A pool cleaner has a single push button, which must seal its control panel at 3 m depth (0.3 bar) and yet not be pressed by the water there. Heights are from the panel's inner face. The panel is 4 mm thick, with an opening of 26.4 × 31.4 mm with rounded corners. Behind it a welded frame closes a groove 1.6 mm deep and 32.8 × 37.8 mm outside; the frame's own window is 22 × 27 mm. The switch's plunger ends 3.0 mm up, at the opening's centre, needs 5.2 N and moves 0.25 mm. Wet thumbs and sun are normal, and 30,000 are needed a year.

Seal, spring and key can be one piece of pressed silicone. Its rim is 2 mm thick and stands 2.6 mm out all round. Shut in the 1.6 mm groove it is squeezed by 20%, with 0.8 mm beside it for the rubber to spread.

At 0.3 bar the whole button is pushed in with over 20 N. Its edge therefore rests on the frame, and its body is 9.6 mm thick except over the switch, where a round hollow of 15 mm leaves a roof that can give. Water on that area alone pushes with 5.3 N, about the switch's own force. So the roof is 2.5 mm thick, and a 4 mm nub under it ends 0.5 mm above the plunger. By plate formula the roof sinks 0.3 mm in bending and 0.2 mm in shear, which just closes that gap. The plunger then takes only a small part of the push, but this needs a test at depth.

The key stands 4 mm above the panel, with sloped edges and a scoop in its front.

The part in CadQuery (millimetres):

```python
"""Button. z = 0 lies 2.5 mm above the panel's inner face, at the opening's centre; +z points out of the panel."""

import cadquery as cq

WALL = 2.5
FIELD_H = 1.5
BUTTON_SIZE = (26, 31)
BUTTON_TOP = 5.5
PANEL_BOARD_Z = -6.5
SWITCH_H = 7
BUTTON_GAP, BUTTON_RIM, BUTTON_SEAT = 0.5, (2.6, 2), 1.6  # the gap and a 5.2 N switch keep 3 m of water from pressing the button; its rim is squeezed 20%


def pane(z, grow=0):
    """The button's level outline, with rounded corners, grown all round."""
    return (
        cq.Sketch()
        .rect(BUTTON_SIZE[0] + 2 * grow, BUTTON_SIZE[1] + 2 * grow)
        .vertices()
        .fillet(8 + grow)
        .moved(cq.Location(cq.Vector(0, 0, z)))
    )


def make_button():
    low, nub, front = -WALL - BUTTON_RIM[1], PANEL_BOARD_Z + SWITCH_H + BUTTON_GAP, BUTTON_SIZE[0] / 2
    button = (
        cq.Workplane("XY")
        .placeSketch(
            pane(-WALL),
            pane(BUTTON_TOP - 2.8, -0.1),
            pane(BUTTON_TOP - 0.4, -2),
            pane(BUTTON_TOP, -3),
        )
        .loft(ruled=True)
    )
    # the scoop in its front edge
    scoop = (
        cq.Workplane("XY", origin=(front, 0, FIELD_H + 0.3))
        .rect(2, 13)
        .workplane(offset=BUTTON_TOP + 0.1 - (FIELD_H + 0.3))
        .center(-1.6, 0)
        .rect(5.2, 19)
        .loft(ruled=True)
    )
    rim = cq.Workplane("XY").placeSketch(pane(low, BUTTON_RIM[0])).extrude(BUTTON_RIM[1])
    seat = cq.Workplane("XY").placeSketch(pane(low, 0.2)).extrude(BUTTON_RIM[1] - BUTTON_SEAT)
    hollow = (
        cq.Workplane("XZ")
        .polyline([(0, nub), (2, nub), (2.4, BUTTON_TOP - WALL), (7.5, BUTTON_TOP - WALL), (8.5, low), (0, low)])
        .close()
        .revolve(360, (0, 0, 0), (0, 1, 0))
    )
    return button.cut(scoop).union(rim).cut(seat).cut(hollow)


result = make_button()
```
